- Purpose: close a gear case on the side of a robot's wrist, which holds three gears in a row.
- Datum: the joint face, with (0, 0) on the first gear's axis; the last gear is at (112, 0). Sizes in mm.
- Opening: x from -38 to 147, y ±48. A 12 mm tool hole at (55, 61) must be covered too.
- M6 threads, 13 deep, at (-56, ±28), (48, ±74) and (143, ±64).
- At the first and last gear a turning screw head, 10 mm across, stands 4 mm above the joint face.
- The gears are greased through the lid, with an inlet and an outlet for M10 plugs.
- Outside: spatter, knocks, water jets and IP67. The joint is bedded in sealant.
- Yearly number: 400.

The screw pattern and the tool hole set an outline that is neither round nor square: about 225 x 173 mm, narrower at one end. Sand casting in A356 gives that shape and the sloped sides without milling them, and a simple pattern pays at 400 a year.

I leave it solid, about 20 mm thick at the crown, so it needs no core and stands knocks. The joint face is milled flat for the sealant. Two recesses, 34 mm wide and 7 deep, clear the turning screw heads by 3 mm.

Six counterbores leave 9 mm under the M6 heads, so a 20 mm screw gets 11 mm of thread. The two M10 plug holes are at (36, ±14) on a boss that stays 2 mm above the milled crown. They are tapped 14 deep and drilled through at 8 mm. The crown also has three blind M5 threads. The lid is tumbled and painted.

CAD program (CadQuery, mm):

```python
"""Gear lid. The joint face lies at Y = 118 and the crown is toward +Y; the brief's x and y are X and Z here."""

import math
import cadquery as cq

PITCH = {5: 0.8, 10: 1.5}
CLEAR = {6: 6.6}
CENTRE = (0, 0)
STOCK = 4
DRAFT = 1.5


def both_sides(half):
    """An outline from its half below the first axis."""
    return [*half, *((u, -v, *rest) for u, v, *rest in reversed(half))]


LID_SEAT = 118
TWIST_SEAT = 156
TRANSFER_AT = (2 * 2 * 28, 0)  # two steps of module 2 and 28 teeth
LID_OUTLINE = both_sides([(-70, -34, 14), (-26, -80, 14), (56, -87, 40), (TWIST_SEAT - 1, -76, 12)])
LID_HOLES = both_sides([(-56, -28), (48, -74), (143, -64)])
LID_CROWN, LID_PLUGS, LID_TAPS = LID_SEAT + 20, [(36, -14), (36, 14)], [(90, -45), (67, 45), (-11, 56)]
LID_TOP = LID_CROWN + 2


def level(y):
    """The work plane at that height, drawn in (x, z); a negative extrusion goes toward +Y."""
    return cq.Workplane("XZ", origin=(0, y, 0))


def outline(y, corners):
    """A closed wire from corners (x, z, corner radius)."""
    points, bends = [cq.Vector(u, v, 0) for u, v, _ in corners], []
    for k, (here, (_, _, radius)) in enumerate(zip(points, corners)):
        back = (points[k - 1] - here).normalized()
        ahead = (points[(k + 1) % len(points)] - here).normalized()
        half = math.acos(back.dot(ahead)) / 2
        run, sag = radius / math.tan(half), radius / math.sin(half) - radius
        bends.append((here + back * run, here + (back + ahead).normalized() * sag, here + ahead * run))
    start = bends[0][0]
    path = level(y).moveTo(start.x, start.y)
    for k, (start, middle, end) in enumerate(bends):
        if k:
            path = path.lineTo(start.x, start.y)
        path = path.threePointArc((middle.x, middle.y), (end.x, end.y))
    return path.close().val()


def slab(wire, height, draft=DRAFT):
    """A drafted block that narrows toward +Y."""
    far = wire.offset2D(-height * math.tan(math.radians(draft)), "intersection")[0]
    return cq.Solid.makeLoft([wire, far.translate(cq.Vector(0, height, 0))])


def tapped(d, depth, at, top):
    """The thread and its core hole, sunk from y = top."""
    r, core, end = d / 2, (d - PITCH[d]) / 2, depth + 2 * PITCH[d]
    tip = end + core * math.tan(math.radians(20))
    return (
        cq.Workplane("XY")
        .polyline([(0, 0.01), (r, 0.01), (r, -depth), (core, -depth), (core, -end), (0, -tip)])
        .close()
        .revolve(360, (0, 0, 0), (0, 1, 0))
        .translate((at[0], top, at[1]))
    )


flange = slab(outline(LID_SEAT - 3, LID_OUTLINE), 11)
rim = cq.Workplane(obj=flange).faces(">Y").val().outerWire()
lid = cq.Workplane(obj=flange).union(cq.Workplane(obj=slab(rim, 15, 38)))

# the crown falls away toward both ends
lid = lid.cut(
    cq.Workplane("XY")
    .polyline([(-80, LID_SEAT + 11), (0, LID_TOP), (75, LID_TOP), (165, LID_SEAT + 13), (165, 150), (-80, 150)])
    .close()
    .extrude(100, both=True)
)

# the crown is milled down round the boss for the grease plugs
lid = lid.cut(
    level(LID_CROWN)
    .center(36, 0)
    .rect(300, 200)
    .slot2D(28 + 24, 24, 90)
    .extrude(-STOCK)
)

# joint face, screw holes and bearing seats
lid = lid.cut(level(LID_SEAT).center(42.5, 0).rect(285, 230).extrude(3.2))
lid = lid.cut(level(LID_SEAT - 0.01).pushPoints(LID_HOLES).circle(CLEAR[6] / 2).extrude(-20))
lid = lid.cut(level(LID_SEAT - 0.2).pushPoints([CENTRE, TRANSFER_AT]).circle(34 / 2).extrude(-7.2))
lid = lid.cut(level(LID_TOP + 0.01).pushPoints(LID_HOLES).circle(28 / 2).extrude(13.01))

# the threads for the grease plugs, drilled on through the wall
for at in LID_PLUGS:
    lid = lid.cut(tapped(10, 14, at, LID_TOP))
lid = lid.cut(level(LID_TOP - 14).pushPoints(LID_PLUGS).circle(8 / 2).extrude(LID_TOP - LID_SEAT - 14))

for at in LID_TAPS:
    lid = lid.cut(tapped(5, 8, at, LID_CROWN))

result = lid
```
